A 12 mm cable that carries both power and a 1,500 N pull ends at an inspection robot in a socket, in which its strength member is potted. The socket passes an 18.5 mm hole in a block 22 mm thick and pulls against the block's inner face; on the inside it is closed by an electrical receptacle with a 20 mm spigot, 6 mm long, and a 24 mm flange, and outside it carries a rubbery boot with a 15.8 mm bore, 19 mm deep, whose inner bead of 0.6 mm lies 3 to 8 mm from its root. It is wet there, the cable may be pulled sideways, and five sockets are needed a year.

The potting must not creep out, so the bore is a cone: 19 mm wide inside, narrowing over 18 mm to the 12.2 mm cable hole. Under load the resin wedges itself. Without friction, 1,500 N press the cone with about 9 MPa, and the 2.5 mm wall at its wide end sees 9 × 9.5/2.5 = 34 MPa.

All of it is round, so I turn it from stainless 303. The 24 mm head, 32 mm long, bears on the block's inner face and takes the pull directly. The 18 mm shank ends in an M18 × 1.5 thread, which starts 3 mm inside the block so that the nut always draws tight.

At the inner end a 20 mm seat takes the receptacle's spigot. Between seat and cone, 6 mm of straight bore leave room for soldered cores.

Outside, a 15.8 mm neck has a groove for the boot's bead. The last 4 mm of the bore flare to 13.8 mm, so a cable pulled sideways meets no sharp edge.

The model, in FreeCAD:

```python
"""Tether socket."""

import math
import FreeCAD as App
import Part
from FreeCAD import Vector

TAIL_X = (173, 262)
ANCHOR_X = 240
TETHER_D = 12
SOCKET_D = 18
SOCKET_FRONT = -32
SOCKET_HEAD_D = 24
SOCKET_END = 52
RECEPTACLE_SEAT = (20, 6)
BOOT_BEAD = (36, 41)


def broken(section):
    """The corners of a section with their chamfers cut."""
    corners = []
    for k, (r, z, *chamfer) in enumerate(section):
        if not chamfer:
            corners.append((r, z))
        for other in (section[k - 1], section[(k + 1) % len(section)]) if chamfer else ():
            run = math.dist((r, z), other[:2])
            corners.append((r + (other[0] - r) * chamfer[0] / run, z + (other[1] - z) * chamfer[0] / run))
    return corners


def turned(section):
    points = [Vector(r, 0, z) for r, z in broken(section)]
    face = Part.Face(Part.makePolygon(points + points[:1]))
    return face.revolve(Vector(0, 0, 0), Vector(0, 0, 1), 360)


SOCKET_THREAD = (TAIL_X[1] - ANCHOR_X - 3, 33)
SOCKET_BORE = TETHER_D + 0.2
BOOT_SEAT = 7.9
POTTING_CONE, SOCKET_MOUTH = [(SOCKET_BORE / 2, -2), (9.5, -20)], [(6.9, SOCKET_END), (SOCKET_BORE / 2, SOCKET_END - 4)]
SEAT_END, BOOT_GROOVE = SOCKET_FRONT + RECEPTACLE_SEAT[1], [(BOOT_SEAT, BOOT_BEAD[0]), *[(BOOT_SEAT - 0.6, z) for z in BOOT_BEAD], (BOOT_SEAT, BOOT_BEAD[1])]
TETHER_SOCKET = [(RECEPTACLE_SEAT[0] / 2, SOCKET_FRONT, 0.3), (SOCKET_HEAD_D / 2, SOCKET_FRONT, 0.5), (SOCKET_HEAD_D / 2, 0, 0.5), (SOCKET_D / 2, 0),
                 (SOCKET_D / 2, SOCKET_THREAD[1] - 1), (BOOT_SEAT, SOCKET_THREAD[1]), *BOOT_GROOVE, (BOOT_SEAT, SOCKET_END, 0.4), *SOCKET_MOUTH, *POTTING_CONE,
                 (POTTING_CONE[1][0], SEAT_END), (RECEPTACLE_SEAT[0] / 2, SEAT_END)]

result = turned(TETHER_SOCKET)
Part.show(result)
```
